- The board of an adjustable bookcase shelf. It carries 20 kg of books, and the whole shelf may sag 3 mm at most. 2,000 a year.
- Depths count from the shelf's front line. The case's sides are 864 mm apart, and its back is at depth 241.
- A solid lipping as thick as the board covers the front 32 mm. Its tongue, 6 mm thick and 6 mm long, points rearwards at mid-thickness.
- At each end the shelf hangs on a 3 mm wire that runs parallel to the side, centred 6 mm off it, from depth 50 to 214. The wire's ends are pushed 13 mm into the side, and only this board can keep them there.
- The user slides the shelf in from the front, without tools. Afterwards the wires must be out of sight.
- Indoor humidity varies through the year.

Sag sets the thickness. Over 852 mm between the wires, an 18 mm plywood shelf sags about 2.3 mm with its books (taking 7,000 N/mm²). At 15 mm it would be about 4 mm. Plywood with teak faces also stays flat, where a solid board could cup and jam on the wires.

The board is 862 × 209 mm, which leaves 1 mm of play at each end for sliding. A slot runs along each end at mid-thickness, 3.5 mm high and 7.5 mm deep, with 7.25 mm of board above and below it. The upper lip rests on the wire, the lower one stops the shelf from lifting, and together they hide the steel. With the shelf pushed fully to one side, the wire at the other end can creep out by only 2 mm of its 13.

The slots run straight through, so a disc cutter makes them in one pass. The lipping closes them in front. Its groove is 6.2 mm wide and 6.5 mm deep, for glue.

CAD program (FreeCAD, mm):

```python
"""Shelf."""

import FreeCAD as App
import Part
from FreeCAD import Vector

WIDTH = 900
DEPTH = 245
BOARD = 18  # teak-faced plywood, bought calibrated within 0.2
INNER = WIDTH - 2 * BOARD
LIP_W = 32
GROOVE_W = 6.2
GROOVE_DEPTH = 6.5
BACK_T = 4
BACK_Y = DEPTH - BACK_T
SLOT_W, SLOT_DEPTH = 3.5, 7.5
SHELF_GAP = 1
SHELF_L = INNER - 2 * SHELF_GAP

groove = Part.makeBox(
    SHELF_L, GROOVE_DEPTH, GROOVE_W, Vector(-SHELF_L / 2, LIP_W, -GROOVE_W / 2)
)

# slots for the wires
slots = [
    Part.makeBox(
        2 * SLOT_DEPTH, BACK_Y, SLOT_W, Vector(x - SLOT_DEPTH, 0, -SLOT_W / 2)
    )
    for x in (-SHELF_L / 2, SHELF_L / 2)
]

shelf = Part.makeBox(
    SHELF_L, BACK_Y - LIP_W, BOARD, Vector(-SHELF_L / 2, LIP_W, -BOARD / 2)
)
shelf = shelf.cut(groove)
for slot in slots:
    shelf = shelf.cut(slot)

result = shelf.removeSplitter()
Part.show(result)
```
